This guard closes the round end of a hip drive's housing and takes in the leg's cable.

Datum: the hip axis, with x along the thigh toward the knee.
- The housing's end is a half circle of R54 that runs on into flats 108 mm apart. Its two side plates have outer faces 64 mm apart.
- M3 threads lie in both flats at x 14, 27 mm either side of the mid-plane.
- The flat covers that follow begin at x 21.4.
- Levers swing past on both sides, 32.5 mm from the mid-plane, and must never touch the guard.
- An M12 cable gland with an inner nut points outward at 192° from x, 6 mm off the mid-plane.
- Loads are knocks and the tug of the cable; the housing carries the joint's forces.
- Hands and clothing brush against it. It is wiped with disinfectant.
- The shop needs 120 a year.

Since the housing carries the forces, a thin skin will do. I take 1.5 mm sheet of 5052-H32, which rolls easily to an inside radius of 54 mm and resists wiping once anodised. A rolled strip needs no tool of its own at 120 a year, and the curve stiffens it against knocks.

The strip wraps half a turn and runs on 21 mm along each flat, past the screws at 14 mm, stopping 0.4 mm short of the next covers. It is 63 mm wide. That keeps its edges 0.5 mm inside the plates' faces and 1 mm clear of the levers.

Four 3.4 mm holes take the M3 screws, and a 12.3 mm hole takes the gland. On this curve a 15 mm gland flange stands off about 0.5 mm at its edges, so its seal must make that up. The edges are tumbled smooth because hands reach them.

The part in CadQuery (millimetres):

```python
"""Hip guard."""

from math import cos, radians, sin
import cadquery as cq

CLEAR = {3: 3.4, 4: 4.5, 5: 5.5, 6: 6.6}  # ISO 273 medium
PLATE_OUT = 32
PLATE_R = 54
COVER_T = 1.5
GUARD_LAP = 21
GUARD_SCREW = 14
EDGE_Z = 27
SLEEVE_PLAY = 0.5
CABLE_ANGLE = 192
CABLE_Z = 6
GLAND_HOLE = 12.3


def polar(r, angle):
    return r * cos(radians(angle)), r * sin(radians(angle))


def make_knee_guard():
    outer = PLATE_R + COVER_T
    guard = (
        cq.Workplane("XY")
        .moveTo(GUARD_LAP, outer)
        .lineTo(0, outer)
        .threePointArc((-outer, 0), (0, -outer))
        .lineTo(GUARD_LAP, -outer)
        .lineTo(GUARD_LAP, -PLATE_R)
        .lineTo(0, -PLATE_R)
        .threePointArc((-PLATE_R, 0), (0, PLATE_R))
        .lineTo(GUARD_LAP, PLATE_R)
        .close()
        .extrude(PLATE_OUT - SLEEVE_PLAY, both=True)
    )
    screws = (
        cq.Workplane("XZ")
        .pushPoints([(GUARD_SCREW, s * EDGE_Z) for s in (-1, 1)])
        .circle(CLEAR[3] / 2)
        .extrude(outer + 1, both=True)
    )
    return guard.cut(screws)


def make_hip_guard():
    mouth = cq.Plane(
        origin=(*polar(PLATE_R + COVER_T, CABLE_ANGLE), CABLE_Z),
        xDir=(0, 0, 1),
        normal=(*polar(1, CABLE_ANGLE), 0),
    )
    gland = cq.Workplane(mouth).circle(GLAND_HOLE / 2).extrude(-2 * COVER_T)
    return make_knee_guard().cut(gland)


result = make_hip_guard()
```
